Part: the fixed front strip under the worktop of a double vanity, above the drawers. It's the most visible board of the cabinet and supports the worktop's front edge.

Datum is the middle of its finished lower edge, 1 mm below the bare board, on the rear face. Three uprights end on that face, centred at 0 and 791 mm to either side. Each has two 8 mm holes, 29 deep, 18 and 57 mm up. With a 1 mm edge strip all round, the finished piece must measure 1,600 × 75 mm, to line up with the cabinet's sides and the worktop's bed. In front there is open room, but the whole cabinet should stay within 500 mm of the wall, and the uprights already take 422.

Load: 100 kg leaning at mid-span between two uprights. Expect splashes. Quantity: 1,000 a year.

No fixing may show on the face, so the joints have to be blind and come from behind. The board is 18 mm plywood, cut to 1,598 × 73 mm so that the edge strip brings it to size. It takes the cabinet to 440 mm deep.

The bending check leaves out any help from other rails: 981 N over a 791 mm span gives (981 × 791 / 4) / (18 × 73² / 6) = 12 MPa. That is acceptable in plywood for an occasional load.

Six blind holes of 8 mm in the rear face match the uprights. They are 13 deep and leave 5 mm of board in front, so the drill doesn't mark the visible face. A 40 mm dowel then has 12 mm here and 28 mm in the upright. All holes are on one side, and the router drills them in the same clamping as the outline.

The part in CadQuery (millimetres):

```python
"""Fascia."""

import cadquery as cq

WIDTH = 1600
BOARD = 18
FASCIA_H = 75
BAND = 1
DOWEL_D = 8
FACE_DEEP = 13
FASCIA_DOWELS = (18, 57)
UPRIGHT_XS = (-(WIDTH - BOARD) / 2, 0, (WIDTH - BOARD) / 2)

board = (
    cq.Workplane("XY")
    .box(WIDTH - 2 * BAND, BOARD, FASCIA_H - 2 * BAND, centered=(True, False, False))
    .translate((0, -BOARD, BAND))
)

dowel_holes = (
    cq.Workplane("XZ")
    .pushPoints([(x, up) for x in UPRIGHT_XS for up in FASCIA_DOWELS])
    .circle(DOWEL_D / 2)
    .extrude(FACE_DEEP)
)

result = board.cut(dowel_holes)
```
